Two of these pieces, 80 a year, form the true bed for the profile rails under a robot's sliding beam. The beam is a 200 mm square steel tube with 6 mm walls and 12 mm corner radii; each rail is 28 mm wide and 2,640 mm long, runs 68 mm from the beam's centre line and takes M8 screws at 80 mm pitch. The guide blocks clear the rail's base plane by 6 mm and carry up to 8.3 kN of weight each, and the rail must be held straight sideways.

A tube's wall is neither flat nor thick enough to bed a rail, so a steel bar is welded on and finished afterwards. It is bright S235 flat bar, sawn to 2,640 mm.

The bar is 40 mm wide. Centred on the rail it ends 88 mm from the beam's middle, exactly where the tube's corner radius begins.

The seat is 8 mm high. Along one edge stands a shoulder 6 mm wide and 4 mm high, against which the rail lies; it stays 2 mm below the guide blocks. Seat and shoulder are milled after welding, in one set-up with the other rail's, so that weld distortion is cut away and the two rails run parallel.

The 33 M8 holes are tapped through bar and wall together, which gives 8 + 6 = 14 mm of thread.

The part in CadQuery (millimetres):

```python
"""Kick seat, drawn with its seat up; on the robot it faces down, under the beam.

The origin lies on the tube's wall, midway along the bar and on the rail's centre line, 68 from the beam's. Y points to the beam's middle.
"""

import cadquery as cq


class Guide:
    """A profile rail and its block, to ISO 12090."""

    def __init__(self, width, pitch, screw):
        self.width = width
        self.pitch = pitch
        self.screw = screw


GUIDE_30 = Guide(28, 80, 8)
KICK_SEAT_W, KICK_SEAT_T, KICK_SHOULDER = 40, 8, (6, 4)
KICK_RAIL_L = 2640


def tapped_through(guide, length, depth):
    """Screws in tapped holes are set with medium-strength threadlocker."""
    count = int((length - 20) // guide.pitch) + 1
    return (
        cq.Workplane("XY", origin=(0, 0, -1))
        .rarray(guide.pitch, 1, count, 1)
        .circle(guide.screw / 2)
        .extrude(depth + 2)
    )


def rail_seat(guide, length, width, thickness, shoulder):
    """A bar whose seat and shoulder are finished in one set-up with the other rail's, once both are welded on."""
    edge = guide.width / 2
    back = edge + shoulder[0]
    top = thickness + shoulder[1]
    return (
        cq.Workplane("YZ")
        .polyline([
            (back - width, 0),
            (back, 0),
            (back, top),
            (edge, top),
            (edge, thickness),
            (back - width, thickness),
        ])
        .close()
        .extrude(length / 2, both=True)
    )


bar = rail_seat(GUIDE_30, KICK_RAIL_L, KICK_SEAT_W, KICK_SEAT_T, KICK_SHOULDER)
bar = bar.cut(tapped_through(GUIDE_30, KICK_RAIL_L, KICK_SEAT_T))

result = bar
```
